A crawler for flooded sewers has a drying capsule in its nose, which crews replace. This part closes the capsule's pocket.
- The pocket is 18 mm across and opens upward in a flat deck. Its centre is the datum.
- An O-ring, 22 bore and 2 cord, lies round the pocket in a groove that reaches 26.7 across.
- The deck may be recessed to suit. The flat area reaches 28 to each side, 21 forward and 25 back.
- Nothing may stand above the deck, where roots could catch.
- Pressure: 1 bar from outside, or 0.5 bar from inside when out of the water.
- It is opened with a hand screwdriver.
- Yearly need: 200.

Pressure hardly loads this lid: 0.5 bar over the ring's 26 mm lifts it with only 27 N. The screws and the flush top set its size.

It is a 45 x 33 plate of 6061-T6, milled and anodised, with 5 mm corners. Four countersunk M4 screws stand at ±16.5 and ±10.5, outside the O-ring, so their holes need no seals of their own. Their heads come within 1.5 of each edge, which fixes the outline.

The thickness is 3.5. A countersink takes 2.2 of that and leaves 1.3 of straight hole under the head. The underside is plain and flat, because the groove is in the body, so either a new ring or a new lid can be fitted without matching.

The part in CadQuery (millimetres):

```python
"""Hatch."""

import cadquery as cq

SIDES = (1, -1)  # the robot's left, then its right; forward is -y
CLEARANCE = {2: 2.4, 2.5: 2.9, 3: 3.4, 4: 4.5, 5: 5.5, 6: 6.6, 8: 9}
SUNK_HEAD = 2.24  # ISO 10642 head, in diameters
HATCH = (45, 33)
HATCH_T = 3.5
HATCH_SCREWS = [(s * 16.5, t * 10.5) for s in SIDES for t in SIDES]

hatch = (
    cq.Workplane("XY")
    .box(*HATCH, HATCH_T, centered=(True, True, False))
    .edges("|Z")
    .fillet(5)
    .faces(">Z")
    .workplane()
    .pushPoints(HATCH_SCREWS)
    .cskHole(CLEARANCE[4], SUNK_HEAD * 4, 90)
)

result = hatch
```
